Air enters a bioreactor through this fitting in the lid, at up to 4 L/min and 0.5 bar, from a silicone hose of 6 mm bore above to an 8 mm pipe of 6 mm bore below. In heights from the lid's top face, its hole is 11.5 mm wide from the underside at -11 up to -6.5 and then 11.3 mm wide with two flats 10.2 mm apart; the pipe's upper end lies at -12, and an M10 x 1 nut, 4 mm high, is tightened on the top face with 3 N m. The pipe bends to one side far below and must keep its aim, the glass wall is 11 mm from the fitting's axis, people take the fitting out for cleaning, and 300 a year have to stand 121 °C steam.

The pipe hangs below the lid, so the fitting goes in from below and its nut pulls it up from above. A 14 mm flange stops it under the lid, 4 mm from the glass. Just above, a groove squeezes a 1.5 mm O-ring to 1.2 mm in the wide part of the hole, so culture is stopped close to the underside.

Two flats 10.1 mm apart lie in the hole's narrow part. They keep the fitting from turning with its nut, and so hold the pipe's aim.

At 3 N m the nut pulls with 3 / (0.2 x 0.010) = 1,500 N. The thinnest loaded section, the relief under the thread, has 36 mm²: 42 MPa.

Above the thread two barbs, 7.6 mm across, stretch the hose by 27% and still let the nut pass over them. The 5 mm bore carries the air at 66,700 / 19.6 = 3,400 mm/s, or 3.4 m/s.

A socket 8.1 mm wide and 2 mm deep holds the pipe for welding. Turned 316L suits the weld and the steam.

The model, in CadQuery:

```python
"""Sparger port."""

import cadquery as cq

EDGE = 0.5
UNDERCUT, RELIEF = 0.8, 2  # depth and width at the end of a thread
PLAY = 0.1  # of a spigot in its bore
SQUEEZE, GROOVE_W = 0.8, 1.4  # an O-ring's fitted height and its groove's width, in cords
PLATE_T = 11
SMALL_HOLE = 11.5
KEYHOLE_FLATS = 10.2
FLANGE_D = 14
FLANGE_T = 3
STEM_THREAD = (10, 1)
NIPPLE_Z = 5
STEM_RING = (9, 1.5)
STEM_RING_Z = -8.7
STEM_THREAD_Z = -1
STEM_KEY_D, STEM_KEY_Z, STEM_FLATS = 11, -6.8, KEYHOLE_FLATS - PLAY  # lies in the plate's keyhole
FLANGE_Z = -PLATE_T - FLANGE_T
NIPPLE_D, NIPPLE_NECK, NIPPLE_BORE = 7.6, 6.8, 5  # for hose of 6 bore
SPARGER_PORT_H = 20
BARB, BARB_PITCH = (2, 3, 4.5), 6  # from the tip to the ends of its lead-in, crest and back
PIPE_D = 8
PIPE_SOCKET = 2


def groove(bore, ring, z):
    """Points of an O-ring's groove in a spigot that enters this bore."""
    skin, root, half = (bore - PLAY) / 2, bore / 2 - SQUEEZE * ring[1], GROOVE_W * ring[1] / 2
    return [(skin, z - half), (root, z - half), (root, z + half), (skin, z + half)]


def flanged(flange_d, flange_t, hole, ring, ring_z, top):
    """Points of what enters the plate from below: a flange, and a spigot with an O-ring groove."""
    rim, skin, foot = flange_d / 2, (hole - PLAY) / 2, -PLATE_T - flange_t
    return [(rim - EDGE, foot), (rim, foot + EDGE), (rim, -PLATE_T), (skin, -PLATE_T), *groove(hole, ring, ring_z), (skin, top)]


def threaded(thread, relief_z, thread_z, top):
    """Points of a relief and the thread above it."""
    r = thread[0] / 2
    return [(r - UNDERCUT, relief_z), (r - UNDERCUT, thread_z), (r, thread_z), (r, top - UNDERCUT), (r - UNDERCUT, top)]


def barbs(crest, neck, top, count):
    tips = [top - k * BARB_PITCH for k in reversed(range(count))]
    return [p for tip in tips for p in ((neck / 2, tip - BARB[2]), (crest / 2, tip - BARB[1]), (crest / 2, tip - BARB[0]), (neck / 2, tip))]


def flats(across, low, high):
    """What two flats take away."""
    return (
        cq.Workplane("XY", origin=(0, 0, low))
        .pushPoints([(-across, 0), (across, 0)])
        .box(across, 2 * across, high - low, centered=(True, True, False))
    )


def make_insert(thread_top, *rest):
    """The stem of a small port's insert; rest are the points from the top of its thread back to its foot."""
    relief = STEM_THREAD_Z - RELIEF
    points = [
        *flanged(FLANGE_D, FLANGE_T, SMALL_HOLE, STEM_RING, STEM_RING_Z, STEM_KEY_Z),
        (STEM_KEY_D / 2, STEM_KEY_Z),
        (STEM_KEY_D / 2, relief),
        *threaded(STEM_THREAD, relief, STEM_THREAD_Z, thread_top),
        *rest,
    ]
    return (
        cq.Workplane("XZ")
        .polyline(points)
        .close()
        .revolve(360, (0, 0, 0), (0, 1, 0))
        .cut(flats(STEM_FLATS, STEM_KEY_Z, relief))
    )


def make_nipple(top, count=2):
    return make_insert(NIPPLE_Z, (NIPPLE_NECK / 2, NIPPLE_Z), *barbs(NIPPLE_D, NIPPLE_NECK, top, count), (NIPPLE_BORE / 2, top), (NIPPLE_BORE / 2, FLANGE_Z))


socket = cq.Workplane("XY", origin=(0, 0, FLANGE_Z)).circle((PIPE_D + PLAY) / 2).extrude(PIPE_SOCKET)

result = make_nipple(SPARGER_PORT_H).cut(socket)
```
